Four of these plates, two to a girder, carry a rail cart's wheels between them. That makes 240 a year, and one shape should serve every place. Datum: middle of the top edge, which meets the deck's underside.

- **Ends:** they meet end plates 345 mm deep, whose inner faces are 991 mm each way.
- **Axles:** 700 mm each way, 347 mm down. A 140 mm bearing housing passes through at each and must drop out downward. It sits in a thick pad welded to the web's outside. The pad's bore and its four M16 threads (±95, ±40 mm from the axle) are machined after welding and may shift by 4 mm.
- **Brake release:** a 16 mm tube crosses one girder 448 mm toward the control end, 227 mm down.
- **Load:** 32 kN on the worse girder at mid-span, shared by its two webs.
- **Room:** nothing lower than 440 mm.

At mid-span each web sees 16 kN x 1400 / 4 = 5.6 kN m. A 6 mm plate 412 mm deep takes that at 33 MPa, so strength doesn't set the depth. The axle does: 412 mm reaches 65 mm below it, which leaves the lower bolt holes 13 mm of metal to the edge. From 865 mm outward the lower edge slopes up to meet the 345 mm end plates.

The material is S235, laser-cut. Each axle opening has a 76 mm radius and runs out through the lower edge at 152 mm width. That clears a 140 mm bore shifted by 4 mm, with 2 mm to spare, and lets the housing drop. Above the opening, 271 mm of web remains.

The holes behind the pad's threads are 24 mm, so tap and bolt tips stay clear after the same shift. An 18 mm hole takes the release tube. It is cut in all four webs, which keeps them one part.

CAD program (build123d, mm):

```python
"""Girder web."""

from build123d import *

DECK_L = 2000
DECK_Z = 500
DECK_T = 8
UNDER = DECK_Z - DECK_T
PLATE_T = 6                                         # end plates, webs, ribs and hangers
END_Y = DECK_L / 2 - 3                              # outer face of each end plate
INSIDE_Y = END_Y - PLATE_T
END_H = 345
GIRDER_Z = 80
RELEASE_Z = 265
RELEASE_D = 16
AXLE_Y = 700
FLANGE_D = 290
AXLE_Z = FLANGE_D / 2                               # the cart stands on its flanges
PAD_L = 330
SADDLE_D = 140
SADDLE_STOCK = 4
FOOT_BOLT, FOOT_BOLT_X, FOOT_BOLT_Y = 16, 95, 40
STAGES = ((75, 25, 13, 63), (64, 16, -23, 8), (60, 12, -52, -28))
SHAFTS_AT = [sum(wheel + pinion for wheel, pinion, _, _ in STAGES[:k]) for k in range(4)]
MOTOR_Y = SHAFTS_AT[3] - AXLE_Y
TOP_EDGE = (Align.CENTER, Align.MAX)


def outline(points, plane=Plane.XY):
    """A closed outline; a third number rounds that corner."""
    with BuildSketch(plane) as sketch:
        Polygon(*[p[:2] for p in points], align=None)
        for x, y, radius in (p for p in points if len(p) == 3):
            fillet(sketch.vertices().sort_by_distance((x, y, 0))[0], radius)
    return sketch.sketch


def corners(x, y):
    return [(-x, -y), (x, -y), (x, y), (-x, y)]


NOSE_FROM = Vector(AXLE_Y + PAD_L / 2, GIRDER_Z)

side = [(INSIDE_Y, 0), (INSIDE_Y, -END_H), (NOSE_FROM.X, GIRDER_Z - UNDER)]
with BuildPart() as web:
    extrude(outline([(-x, y) for x, y in side] + side[::-1]), PLATE_T, dir=(0, 0, 1))
    with BuildSketch():
        with Locations((-AXLE_Y, AXLE_Z - UNDER), (AXLE_Y, AXLE_Z - UNDER)):
            Circle(SADDLE_D / 2 + SADDLE_STOCK + 2)         # clear of the cutter, wherever the saddle falls
            Rectangle(SADDLE_D + 2 * (SADDLE_STOCK + 2), AXLE_Z, align=TOP_EDGE)
            with Locations(*corners(FOOT_BOLT_X, FOOT_BOLT_Y)):
                Circle(FOOT_BOLT / 2 + SADDLE_STOCK)        # room for the tap and the bolt's tip
        with Locations((MOTOR_Y, RELEASE_Z - UNDER)):
            Circle(RELEASE_D / 2 + 1)           # the left girder takes the brake's handle here; in the right one it is a vent
    extrude(amount=PLATE_T, mode=Mode.SUBTRACT)

result = web.part
```
